- A small panel that hides two screws on the back of a serving robot's arch, in plain view of the guests.
- Datum: the middle of the lower edge of the recess that it lies in, on the recess's floor.
- The recess is 3 mm deep and 66.6 mm high, 144.5 mm wide at the bottom and 176.8 mm at the top, with corner radii of 12 and 8 mm. A 1 mm radius runs round the foot of its wall.
- Two round wells, 12 mm wide and 4 mm deep, lie 36 mm up and 55 mm to each side. A flat steel screw head forms the middle of each well's floor.
- Caretakers take the panel off without tools that could mark the arch, and put it back many times.
- No load but wiping.
- 2,000 a year.

Snap hooks would wear or break with repeated opening, and visible screws would defeat the purpose. But the wells already end in flat steel heads, so two 8 × 4 mm magnets can hold the panel. Each fills the depth of its well, from the panel's back to the screw head.

The panel is moulded in PC-ABS, 1.5 mm thick. On its back stand two rings, 2 mm high, into which the magnets are glued. The rings measure 11.4 mm outside, so they centre the panel in the 12 mm wells with 0.3 mm of play; its edge needs no fit. With close bores of 8.2 mm, their walls would be 1.6 mm thick on a 1.5 mm panel, and would show as two sunken circles on its face. The bores therefore measure 9.6 mm: the walls are then 0.9 mm thick, 60% of the panel, and glue fills the 0.8 mm round each magnet.

That edge stays 1 mm clear of the recess all round. It therefore doesn't ride up on the radius at the wall's foot, and a thin plastic blade can reach it. But the back lies flat on the recess's floor, so the blade would find no way under a plain edge. A notch in the back alone wouldn't do: the recess's wall, 3 mm high and 1 mm away, would hold the blade too steep to lift. So the panel has a bay in the middle of its lower edge, 20 mm long and 6 mm deep, and round the bay a notch in the back, 0.8 mm high and reaching 3 mm further in. The wall is then 7 mm from the notch, and the blade goes in at about 20°. The face lies 1.5 mm below its surroundings, where a passing sleeve doesn't catch it. The mould needs only two halves.

The part in CadQuery (millimetres):

```python
"""Arch plate. Hides the rear screws, and clings to their heads by two magnets. Built facing -y, with z up; the brief's datum lies at (0, -44, 1043.7)."""

import math
import cadquery as cq

SIDES = (1, -1)  # right, left, as one looks at the panel's face
GAP = 0.3
UPRIGHT_D = 88
ARCH_SCREWS = [(s * 55, 1080) for s in SIDES]
PLATE, PLATE_T, PLATE_R = [(72, 1044, 12), (88, 1110, 8)], 1.5, 1  # outline (x, z, radius) from which panel and recess are offset, the panel's thickness, and the radius at the foot of the recess's wall
BAY, NOTCH_W, NOTCH_H = [(10, 1040, 0), (10, 1050.7, 2)], 3, 0.8  # room for a blade: the bay in the lower edge, which lies at z = 1044.7, and the notch round it in the panel's back
MAGNET_D = 8


def outline(half, inset=0):
    """A symmetric sketch from the lower and upper right corners (x, z, radius), its edges moved in by inset."""
    (x0, z0, r0), (x1, z1, r1) = half
    run, rise = x1 - x0, z1 - z0
    side = math.hypot(run, rise)
    x0, z0 = x0 - inset * (side - run) / rise, z0 + inset
    x1, z1 = x1 - inset * (side + run) / rise, z1 - inset
    sketch = cq.Sketch().polygon([(x0, z0), (x1, z1), (-x1, z1), (-x0, z0), (x0, z0)])
    for radius, corners in ((r0, "<Y"), (r1, ">Y")):
        if radius:
            sketch = sketch.vertices(corners).fillet(radius - inset).reset()
    return sketch


def drafted(half, *levels):
    """A loft through one outline at several levels (height over the panel's back, inset)."""
    sections = [outline(half, inset).moved(cq.Location((0, 0, height))) for height, inset in levels]
    return cq.Workplane("XZ", origin=(0, -UPRIGHT_D / 2, 0)).placeSketch(*sections).loft(ruled=True)


plate = drafted(PLATE, (0, PLATE_R - GAP), (0.7, PLATE_R - GAP + 0.05), (PLATE_T, 1))
plate = plate.cut(drafted(BAY, (-1, 0.04), (PLATE_T + 1, -0.1)))
plate = plate.cut(drafted(BAY, (-1, -NOTCH_W - 0.05), (NOTCH_H, -NOTCH_W + 0.04)))

# spigots that centre it in the screw wells
spigots = (
    cq.Workplane("XZ", origin=(0, -UPRIGHT_D / 2, 0))
    .pushPoints(ARCH_SCREWS)
    .circle(MAGNET_D / 2 + 1.7)
    .circle(MAGNET_D / 2 + 0.8)  # leaves walls of 60% of the panel's thickness, which don't show on its face
    .extrude(-2)
)

result = plate.union(spigots)
```
